This part carries a driven wheel's axle on a robot's swing arm; 120 are needed a year. All positions run outward along the axle from the inner face of the arm, an 8 mm steel plate with an 80.3 mm hole. A reducer sits on that inner face, with a pilot of 56 mm, 5 mm long, and four M6 threads on a 100 mm circle; the arm has matching holes. The axle has 35 mm bearing seats between a clip at 16 mm and a shoulder at 66 mm, then a 40 mm seal land up to its 86 mm flange, which starts at 84 mm. The wheel's centre plane is at 80 mm, and shocks there reach 1.5 kN. The reducer's shaft must run true with the axle and carry no wheel load. Rain and grit reach the outer end.

Two 6007 bearings, 35 × 62 × 14, fit the axle and sit at 16 and 52 mm, as far apart as its seats allow. Everything that must be in line is bored in one chucking: the 61.98 mm bearing seat, the circlip groove and the 56 mm reducer pilot.

The same bore takes a 40 × 62 × 7 shaft seal beyond the circlip. The step down to 56 mm is the inner bearing's shoulder.

Outside, an 80 mm spigot finds the arm. A 10 mm flange, 116 mm across, takes four M6 screws that pass through the arm into the reducer, so one set clamps all three. The 76 mm body ends at 81 mm, 3 mm short of the axle's flange.

6061-T6 turns quickly and is strong enough: at the flange, 1,500 × 62 / 24,000 mm³ = 4 MPa. The seat is tight, with 0.02 mm of interference, because aluminium grows away from the steel rings when warm. The axle's seats are tight too, at 35.01 mm, so the bearings must be ordered with the larger C3 clearance; pressed on both rings, normal ones would have almost no play left.

The part in CadQuery (millimetres):

```python
"""Hub housing."""

import cadquery as cq

CLEAR = {3: 3.4, 4: 4.5, 5: 5.5, 6: 6.6, 8: 9, 10: 11}  # clearance holes
EDGE = 0.5
ARM_T = 8
HUB_SPIGOT, HUB_FLANGE, HUB_FLANGE_T, HUB_BODY, HUB_START, HUB_END, HUB_PCD, HUB_PILOT = 80, 116, 10, 76, 1, 81, 100, 56
BEARING_D = 62
BEARING_W = 14
BEARING_AT = (16, 52)
BEARING_END, HUB_SEAT = BEARING_AT[1] + BEARING_W, BEARING_D - 0.02  # N7, for an aluminium housing
BORE_GROOVE = 65, 2.15  # DIN 472 62 x 2


def turned(*profile):
    """A round piece from its half section (radius, z)."""
    return cq.Workplane("XZ").polyline(profile).close().revolve(360, (0, 0, 0), (0, 1, 0))


flange, small, seat, ring, c = ARM_T + HUB_FLANGE_T, HUB_PILOT / 2, HUB_SEAT / 2, BORE_GROOVE[0] / 2, EDGE
hub = turned(
    (small + c, HUB_START), (HUB_SPIGOT / 2 - c, HUB_START), (HUB_SPIGOT / 2, HUB_START + c), (HUB_SPIGOT / 2, ARM_T),
    (HUB_FLANGE / 2, ARM_T), (HUB_FLANGE / 2, flange - c), (HUB_FLANGE / 2 - c, flange),
    (HUB_BODY / 2, flange), (HUB_BODY / 2, HUB_END - 1), (HUB_BODY / 2 - 1, HUB_END), (seat + c, HUB_END), (seat, HUB_END - 1.5),
    (seat, BEARING_END + BORE_GROOVE[1]), (ring, BEARING_END + BORE_GROOVE[1]), (ring, BEARING_END), (seat, BEARING_END),
    (seat, BEARING_AT[0]), (small, BEARING_AT[0]), (small, HUB_START + c),
)
hub = (
    hub.copyWorkplane(cq.Workplane("XY", origin=(0, 0, flange)))
    .polarArray(HUB_PCD / 2, 45, 360, 4)
    .hole(CLEAR[6])
)

result = hub
```
